Behind a servo motor's resolver a 21 mm nut and the shaft's end turn at up to 3,000 rpm, close to loose signal leads that must never touch them. Measured from the resolver stator's rear face, the shaft ends 9 mm behind, and a fixed floor 14 mm behind presses the guard forward through a 3 mm sponge pad; the stator is 48.5 mm across for 10 mm ahead of that face, and its six leads leave it sideways at 315 degrees, 4 to 5.5 mm ahead. Three fixed clamps, 10 mm in diameter on a 59.2 mm circle at 30, 150 and 270 degrees, end 8 mm ahead of the face, and the heads of their M3 screws, 5.5 mm across and on the same circle, end 5 mm ahead of it; the space is warm and dry, and 1,000 guards are needed a year.

The guard touches only still parts and carries almost no load, so a thin cup moulded in PA6 suits it, with walls of about 1.5 mm and no screws.

A 9.5 mm skirt slips over the stator with 0.25 mm of play a side, and an inner shoulder rests on the stator's rear face. From there the cup narrows to a flat top 12 mm behind that face. Its inside clears the shaft's end by 1.5 mm, and the remaining 2 mm to the floor squeezes the pad by a third, which holds the guard down.

Three notches, 7.6 mm wide, straddle the clamps and stop the guard from turning. A fourth, 16 mm wide and 7.5 mm high, lets the leads out. All four are open at the rim, so the mould needs no side slides and the guard can be fitted after the leads are in place.

The model, in build123d:

```python
"""Resolver shield.

z = 0 is the open rim, 9.5 mm ahead of the stator's rear face, and z points to the rear.
Angles run anticlockwise from x, seen from the rear.
"""

import math
from build123d import *

RESOLVER_D = 52.4
RESOLVER_STEP_D = 48.5
CLAMP_ANGLE = 30
SHIELD_WALL, SHIELD_PLAY, SHIELD_SKIRT, SHIELD_H, SHIELD_TOP_D = 1.5, 0.5, 9.5, 21.5, 28
LEAD_NOTCH = (16, 7.5)
CLAMP_NOTCH = (7.6, 2)
SIGNAL_WAY = 315


def polar(radius, degrees):
    return radius * math.cos(math.radians(degrees)), radius * math.sin(math.radians(degrees))


def outline(points, plane=Plane.XY):
    """A sketch through points (x, y) or (x, y, corner radius)."""
    with BuildSketch(plane) as sketch:
        Polygon(*[p[:2] for p in points], align=None)
        for radius in {p[2] for p in points if len(p) > 2}:
            corners = [p[:2] for p in points if p[2:] == (radius,)]
            fillet([v for v in sketch.vertices() if any(math.dist((v.X, v.Y), c) < 1e-5 for c in corners)], radius)
    return sketch.sketch


def half_section(points):
    """A sketch through points (radius, z), to be revolved."""
    return outline(points, Plane.XZ)


def shield_inside():
    skirt = (RESOLVER_STEP_D + SHIELD_PLAY) / 2
    return [(0, 0), (skirt + 0.2, 0), (skirt, SHIELD_SKIRT, 0.5), (skirt - SHIELD_WALL, SHIELD_SKIRT), (SHIELD_TOP_D / 2, SHIELD_H - SHIELD_WALL, 1), (0, SHIELD_H - SHIELD_WALL)]


def shield_notches():
    """One lets the resolver's leads out; three straddle the clamps and keep the shield from turning."""
    with BuildPart() as notches:
        for (width, high), angles in ((LEAD_NOTCH, [SIGNAL_WAY]), (CLAMP_NOTCH, [CLAMP_ANGLE + 120 * k for k in range(3)])):
            arch = [(-width / 2 - high / 10, 0), (width / 2 + high / 10, 0), (width / 2, high, high / 4), (-width / 2, high, high / 4)]
            for angle in angles:
                extrude(outline(arch, Plane.YZ.rotated((0, 0, angle)).offset(SHIELD_TOP_D / 2)), RESOLVER_D / 2 + SHIELD_WALL - SHIELD_TOP_D / 2, dir=(*polar(1, angle), 0))
    return notches.part


outside, shoulder = (RESOLVER_STEP_D + SHIELD_PLAY) / 2 + SHIELD_WALL, SHIELD_SKIRT + SHIELD_WALL
with BuildPart() as shield:
    revolve(half_section([(0, 0), (outside + 0.1, 0), (outside - 0.1, shoulder, 1), (outside - 2.4, shoulder, 0.6), (SHIELD_TOP_D / 2 + 0.7, SHIELD_H, 2), (0, SHIELD_H)]), Axis.Z)
    revolve(half_section(shield_inside()), Axis.Z, mode=Mode.SUBTRACT)
    add(shield_notches(), mode=Mode.SUBTRACT)

result = shield.part
```
